A carriage is drawn along by a roller chain that lies in a toothed comb on its deck, and a removable clamp above the chain stops it from climbing out. This part stands on the deck beside the chain and carries the clamp. The chain's pitch line runs 87.2 mm above the deck; the chain is 19.4 mm wide and its plates reach 8 mm above that line. Under the peak pull of 6 kN the sloping teeth can press the chain up with 1.3 kN. The clamp must not pinch the chain, and fitters take it off with a key from above. Ten are made a year.

The post sets one height and resists one upward pull. A solid piece of 60 x 40 bar in S235, sawn to 96.2 mm and welded to the deck, does this without brackets.

Its top lies 9 mm above the chain's pitch line, 1 mm over the chain's plates. The chain lies free, yet cannot climb a tooth. With the post's axis 45 mm from the chain's, 15 mm stays open between them.

The chain's lift bends the post by 1.3 kN x 45 mm = 58 N m, under 4 MPa on this section. Two M8 threads in the top, 34 apart along the chain, stop the clamp from turning. They are 18 deep, which leaves room below the screws' ends.

The part in FreeCAD (millimetres):

```python
"""Chain post. Its top is z = 0, and the deck lies at z = -96.2; the chain runs along y, at x = 45."""

import math
import FreeCAD as App
import Part
from FreeCAD import Vector

Z = Vector(0, 0, 1)
PITCH = {4: 0.7, 5: 0.8, 6: 1, 8: 1.25, 10: 1.5, 12: 1.75, 16: 2, 20: 2.5}
HEAVY = 25
CHAIN_LINK, CHAIN_HIGH = 19.05, 16
TEETH = 14
SPROCKET_R = CHAIN_LINK / 2 / math.sin(math.pi / TEETH)
CHANNEL_W = 220
BEAM_Z = 1710
LEG_TOP = BEAM_Z - HEAVY
TRACK_Z = LEG_TOP - CHANNEL_W / 2
DECK_TOP = 1445
CHAIN_POST = (40, 60)
CLAMP_SCREWS = [(0, g * 17) for g in (-1, 1)]
COMB_Z = TRACK_Z - SPROCKET_R
CLAMP_Z = COMB_Z + CHAIN_HIGH / 2 + 1


def tap(shape, d, depth, *spots):
    """Blind tapped holes with the drill's point, drilled three pitches deeper."""
    core, deep = round(d - PITCH[d], 1), depth + 3 * PITCH[d]
    tools = []
    for x, y in spots:
        top = Vector(x, y, 0)
        tools += [
            Part.makeCylinder(d / 2, depth, top, -Z),
            Part.makeCylinder(core / 2, deep, top, -Z),
            Part.makeCone(core / 2, 0, 0.3 * core, top - Z * deep, -Z),
        ]
    return shape.cut(tools).removeSplitter()


width, length = CHAIN_POST
height = CLAMP_Z - DECK_TOP
post = Part.makeBox(width, length, height, Vector(-width / 2, -length / 2, -height))
post = tap(post, 8, 18, *CLAMP_SCREWS)

result = post
Part.show(result)
```
